- Turns the output shaft of a micro servo and carries the pin that limits its swing to 75° each way.
- Driven by a hardened 8-tooth pinion, module 0.3, 25°, shift +0.45, axis 4.8 mm away, ratio 3:1. 0.216 N·m at stall, so 60 N at the teeth.
- Shaft: a ground square, 2.51 across flats, 2 mm long; the wheel is pressed on from below.
- Above: a ball bearing whose inner ring is 4.8 across. The wheel must clamp this ring against the shaft and stay off the outer ring.
- Stop pin: 1 mm m6 (1.002 to 1.008), hardened, 3 long, 2.25 from the axis. 1.7 mm must stand out below; 96 N sideways.
- Room: 7.7 mm across.
- 10,000 a year, greased.

Sixty newtons is the heaviest tooth load in the train, so the wheel gets 1.9 mm of face in case-hardened 16MnCr5. It has 24 teeth at −0.45 shift and is 7.53 mm over the tips, with 0.085 mm a side in its room. The teeth run all the way round, so it can be hobbed like any other wheel.

A broached 2.5 mm square carries the torque by shape. It is 0.01 mm tight on the shaft, the most that the hardened skin should stretch.

On top, a hub 4.8 mm across and 0.1 mm high presses on the bearing's inner ring only.

The pin's hole is 1.015 mm and 1.3 mm deep, blind, which leaves 1.7 mm of pin outside. I put it opposite a flat of the square, where 0.49 mm of metal remains inside it and about 0.33 mm outside, to the tooth roots. A press fit could crack that hardened outer wall: in a 0.99 mm hole the pin would be 0.012 to 0.018 mm too large, 1.2 to 1.8% of its size against 0.4% at the square. So the hole is kept between 1.01 and 1.02 mm after hardening, 0.002 to 0.018 mm wider than the pin, and the pin is bonded in with retaining compound, clean and before greasing.

The part in CadQuery (millimetres):

```python
"""Output wheel."""

import math
import cadquery as cq

MODULE = 0.3
PRESSURE_ANGLE = 25  # no undercut on 7 teeth
SHIFT = 0.45  # plus on the pinions, minus on the wheels
BACKLASH = 0.006  # off each tooth
WHEEL_BACKLASH = [0.04, *[BACKLASH] * 4]  # the first wheel leaves room for the motor's place in its bonded seat
STAGES = [(7, 22), (7, 23), (7, 23), (7, 23), (8, 24)]  # pinion and wheel teeth, from the motor on
PIN_PLAY = 0.015  # the stop pin's hole is this much over 1 mm (1.01 to 1.02 once hardened): the pin is bonded in
FACES = [0.4, 0.4, 0.5, 0.9, 1.9]  # wheel widths, from the motor on
BEARING_RING_D = 4.8
HUB_D = BEARING_RING_D  # on the output wheel: holds the inner ring against the shaft's shoulder, clear of the outer ring
HUB_H = 0.1
STOP_PIN_D = 1
STOP_PIN_SEAT_D = STOP_PIN_D + PIN_PLAY
STOP_PIN_DEPTH = 1.3
STOP_PIN_R = 2.25  # from the output axis
SQUARE = 2.5  # the output wheel is a piece of its own, so that the hob runs out
SQUARE_R = 0.4
SQUARE_L = FACES[4] + HUB_H


def polar(radius, degrees):
    return (radius * math.cos(math.radians(degrees)), radius * math.sin(math.radians(degrees)))


def wheel_tip(teeth):
    return MODULE * (teeth + 2 - 2 * SHIFT)


def gear_outline(teeth, shift, tip_d, backlash=BACKLASH):
    """Involute teeth, the first one on +x."""
    pressure = math.radians(PRESSURE_ANGLE)
    base_r = MODULE * teeth / 2 * math.cos(pressure)
    root_r = MODULE * (teeth / 2 - 1.25 + shift)
    involute = lambda angle: math.tan(angle) - angle
    half = (math.pi / 2 + 2 * shift * math.tan(pressure) - backlash / MODULE) / teeth + involute(pressure)
    last = math.acos(2 * base_r / tip_d)
    flank = [(base_r / math.cos(a), math.degrees(half - involute(a))) for a in (last * f for f in (0, 0.45, 0.7, 0.87, 1))]
    foot, pitch = flank[0][1], 360 / teeth
    outline = cq.Workplane("XY").moveTo(*polar(root_r, -foot))
    for k in range(teeth):
        at = k * pitch
        rising = [polar(r, at - a) for r, a in flank]
        falling = [polar(r, at + a) for r, a in reversed(flank)]
        outline = (
            outline.lineTo(*rising[0])
            .spline(rising[1:], includeCurrent=True)
            .threePointArc(polar(tip_d / 2, at), falling[0])
            .spline(falling[1:], includeCurrent=True)
            .lineTo(*polar(root_r, at + foot))
            .threePointArc(polar(root_r, at + pitch / 2), polar(root_r, at + pitch - foot))
        )
    return outline.close()


teeth = STAGES[4][1]
outline = gear_outline(teeth, -SHIFT, wheel_tip(teeth), WHEEL_BACKLASH[4])
hub = cq.Workplane("XY").circle(HUB_D / 2).extrude(SQUARE_L)
square = cq.Workplane("XY").rect(SQUARE, SQUARE).extrude(SQUARE_L).edges("|Z").fillet(SQUARE_R)
stop_pin_seat = cq.Workplane("XY").center(-STOP_PIN_R, 0).circle(STOP_PIN_SEAT_D / 2).extrude(STOP_PIN_DEPTH)

result = outline.extrude(FACES[4]).union(hub).cut(square).cut(stop_pin_seat)
```
